A robot's forearm hangs on two flat links, and this shaft turns them, through 130 degrees and with up to 8.3 N m either way. Heights are from the arm's middle. Two 688 bearings (bore 8, inner ring 10.6 mm across) sit at −8.2 to −3.2 and at 22 to 27. The driving gear has a bore of 8 mm and a hub 16 mm across from −26.5 to −17.9. The links, 3.04 mm thick with 6 mm square holes, have their inner faces at ±30.2. The arm's walls leave ±36.9 mm overall. The forearm's weight and its load add a tilting moment of about 4.4 N m. It works outdoors, behind wipers. 40 are needed a year.

Steel strength decides this one. If one link takes all the torque, a 6 mm square sees 8.3/(0.208 × 6.03³) = 182 MPa in shear, or about 190 with the M3 thread inside it. That equals 330 MPa in tension and would yield mild steel. 42CrMo4 carries it. The shaft is turned between collet and tailstock, and the squares are milled.

The squares are 6.03 mm, pressed into the links so that reversing can't work them loose. They are 2.9 mm long, 0.14 less than the links, so an M3 screw and washer on each end clamp the link and not the shaft.

Between the upper bearing and the upper link a collar 10.4 mm across fills the 3.2 mm gap and bears on the inner ring only. The rest is a sliding fit in bearings and gear, for assembly from above.

The gear is held by a 3 mm cross pin at −22, the middle of its hub. Each end of the pin takes 8.3/0.008 = 1.04 kN. The hole raises the shaft's own shear to about 130 MPa, still below that in the squares.

CAD program (CadQuery, mm):

```python
"""Elbow shaft."""

import cadquery as cq

PITCH = {3: 0.5, 4: 0.7, 5: 0.8}
BEARINGS = {"688": (8, 10.6, 16, 5)}  # bore, inner ring, outside, width
PIN_D = 3
SLIDING = 0.012
JOURNAL_D = {number: bore - SLIDING for number, (bore, *_) in BEARINGS.items()}
HINGE_TOP = 27
ELBOW_PIN_Z = -22
SQUARE = 6
NECK_TUBE = (47.625, 60.325, 1.2, 5)
LINK_Z = NECK_TUBE[1] / 2


def tapped(size, depth):
    """Blind threads, with the tap drill running on below them."""
    core, end = size - PITCH[size], -depth - 3 * PITCH[size]
    return (
        cq.Workplane("XZ")
        .polyline([(0, 0), (size / 2, 0), (size / 2, -depth), (core / 2, -depth), (core / 2, end), (0, end - 0.3 * core)])
        .close()
        .revolve(360, (0, 0), (0, 1))
    )


SQUARE_L, SQUARE_TIGHT, ELBOW_THREAD = 2.9, 0.03, 6  # the squares are pressed into the links, and shorter than these are thick, so that the end screws clamp them
ELBOW_END = LINK_Z + SQUARE_L
ELBOW_JOURNAL = JOURNAL_D["688"]  # 688 seats

collar = cq.Workplane("XY", origin=(0, 0, HINGE_TOP)).circle(10.4 / 2).extrude(LINK_Z - HINGE_TOP)
around_square = (
    cq.Workplane("XY", origin=(0, 0, LINK_Z))
    .circle(6)
    .rect(SQUARE + SQUARE_TIGHT, SQUARE + SQUARE_TIGHT)
    .extrude(SQUARE_L)
)
thread = tapped(3, ELBOW_THREAD).translate((0, 0, ELBOW_END))
pin_hole = cq.Workplane("YZ", origin=(0, 0, ELBOW_PIN_Z)).circle(PIN_D / 2).extrude(4, both=True)

shaft = (
    cq.Workplane("XY")
    .circle(ELBOW_JOURNAL / 2)
    .extrude(ELBOW_END, both=True)
    .faces("<Z or >Z")
    .edges()
    .chamfer(0.4)
    .union(collar)
    .cut(around_square)
    .cut(around_square.mirror("XY"))
    .cut(thread)
    .cut(thread.mirror("XY"))
    .cut(pin_hole)
)

result = shaft
```
